An optical encoder reads 43 µm lines on a disc at the rear of a motor. This part holds its fixed half. Datum: motor axis and the bracket face it rests on, z rearward, y toward the cable.

- Bracket: boss 17.97 mm across, 2 high; M2.5 threads at radius 22, 35 and 215 degrees.
- A hub 17 mm across turns from z = 2.5; the disc's near face is at 6.25. A shim between shaft and hub, picked from 0.1 to 1 mm, sets its gap to the detector on each motor.
- Detector board with sensor and mask: 3.1 mm high, 0.15 mm from the disc. Located by 2 mm dowels at (10, ±11.3), held by M2 at (13, ±7). Eleven pins stand 1 mm out below it at x = 22, over 13.1 mm.
- Main board: underside at z = 15, M2 at radius 21.8, 60, 180 and 300 degrees.
- Cable at +y: a 12.6 mm wide flange, 26.7 to 27.2 mm from the axis and from z = -0.8 to 8.8, must not turn. Wires pass rearward inside it.
- Cover wall at y = 28.2.
- 80 C; 50,000 a year.

The disc's face at 6.25, less the 0.15 gap and 3.1 of detector, puts the board's seat at z = 3. That is the plate's thickness.

A380 die casting gives plate and posts in one piece that stays put when warm. The face and the 18 mm bore are then machined. The bore centres on the bracket's boss and clears the turning hub by 0.5 mm. Dowel holes are reamed to 1.98 mm, so the dowels press in and fix the detector.

Three posts, 12 mm high and 5 mm across at the foot, carry the main board. They taper by 1.5 degrees for the die and still leave 1.2 mm round the M2 thread at the top.

Toward the cable the 51 mm plate grows into a fork reaching y = 27.6. Its 13 mm gap, which widens with the draft, holds the flange with 0.2 to 0.4 mm a side and passes the wires. A second gap, 15 mm wide, keeps metal away from the detector's pins.

The part in build123d (millimetres):

```python
"""Encoder carrier."""

import math
from functools import cache
from build123d import *

STOCK = 0.5  # on the faces of die castings that are turned
CORE_DRAFT = 3
LEAD_IN = 0.4
M25_CLEAR = 2.9
BRACKET_BOSS_D = 18
CARRIER_D, CARRIER_T = 51, 3
CARRIER_SCREW_R, CARRIER_SCREW_ANGLES = 22, (35, 215)
POST_R, POST_ANGLES, POST_D, POST_H, POST_DRAFT = 21.8, (60, 180, 300), 5, 12, 1.5
POST_THREAD_L, POST_DRILL_L = 5.2, 6.5
CORE_GAP_W, CORE_GAP_Y = 13, 19.6  # way for the cable's cores past carrier and board
FORK_W, FORK_Y = 19, 27.6  # on both sides of that way; it keeps the cable's ferrule from turning
SUB_TONGUE_W = 16
SUB_SCREW_XY = (13, 7)
DOWEL_XY = (10, 11.3)
DOWEL_D = 2
DOWEL_FIT = 0.02
STACKER_X = 22
FROM_EDGE = (Align.CENTER, Align.MIN)


def polar(radius, angle):
    return radius * math.cos(math.radians(angle)), radius * math.sin(math.radians(angle))


def level(z):
    return Plane.XY.offset(z)


def half_section(*points):
    """A sketch of (radius, z) points, to revolve about Z."""
    with BuildSketch(Plane.XZ) as sketch:
        Polygon(*points, align=None)
    return sketch.sketch


def drafted(sketch, height, angle, end_r=0.0):
    """Prisms along Z that narrow from the sketch's faces by the draft angle, rounded at their far end."""
    way, prisms = (0, 0, math.copysign(1, height)), []
    for face in sketch.faces():
        with BuildPart() as prism:
            extrude(face, abs(height), dir=way)
            draft(prism.faces().filter_by(Plane.XY, reverse=True), Plane(face.center(), z_dir=way), angle)
            if end_r:
                fillet(prism.faces().filter_by(Plane.XY).sort_by(Axis((0, 0, 0), way))[-1].edges(), end_r)
        prisms.append(prism.part)
    return prisms


CARRIER_SCREWS = [polar(CARRIER_SCREW_R, a) for a in CARRIER_SCREW_ANGLES]
POSTS = [polar(POST_R, a) for a in POST_ANGLES]
SUB_SCREWS = [(SUB_SCREW_XY[0], side * SUB_SCREW_XY[1]) for side in (1, -1)]
DOWELS = [(DOWEL_XY[0], side * DOWEL_XY[1]) for side in (1, -1)]


@cache
def carrier_casting():
    with BuildPart() as casting:
        with BuildSketch(level(-STOCK), mode=Mode.PRIVATE) as plate:
            Circle(CARRIER_D / 2)
            Rectangle(FORK_W, FORK_Y, align=FROM_EDGE)
            with Locations((0, CORE_GAP_Y)):
                RectangleRounded(CORE_GAP_W, 10, 1, align=FROM_EDGE, mode=Mode.SUBTRACT)
            with Locations((STACKER_X - 1.7, 0)):  # under the ends of the stacker's pins
                RectangleRounded(10, SUB_TONGUE_W - 1, 1, align=(Align.MIN, Align.CENTER), mode=Mode.SUBTRACT)
            fillet([v for v in plate.vertices() if math.hypot(v.X, v.Y) > CARRIER_D / 2 - 0.01], 1)
        add(drafted(plate.sketch, CARRIER_T + STOCK, CORE_DRAFT))
        with BuildSketch(level(CARRIER_T)):
            with Locations(*POSTS):
                Circle(POST_D / 2)
        extrude(amount=POST_H, taper=POST_DRAFT)
        with BuildSketch(level(CARRIER_T)):
            Circle(BRACKET_BOSS_D / 2 - 0.3)
        extrude(amount=-CARRIER_T - STOCK, taper=5, mode=Mode.SUBTRACT)
    return casting.part


CARRIER_BORE = [(BRACKET_BOSS_D / 2 + LEAD_IN, 0), (BRACKET_BOSS_D / 2, LEAD_IN), (BRACKET_BOSS_D / 2, CARRIER_T)]

with BuildPart() as carrier:
    add(carrier_casting())
    split(bisect_by=Plane.XY)
    revolve(half_section((0, 0), *CARRIER_BORE, (0, CARRIER_T)), Axis.Z, mode=Mode.SUBTRACT)
    with Locations(*CARRIER_SCREWS):
        Hole(M25_CLEAR / 2)
    with Locations(*DOWELS):
        Hole((DOWEL_D - DOWEL_FIT) / 2)
    with Locations(*SUB_SCREWS):
        Hole(2 / 2)  # M2
    with Locations(level(CARRIER_T + POST_H)), Locations(*POSTS):
        Hole(2 / 2, POST_THREAD_L)  # M2
        Hole(1.6 / 2, POST_DRILL_L)

result = carrier.part
```
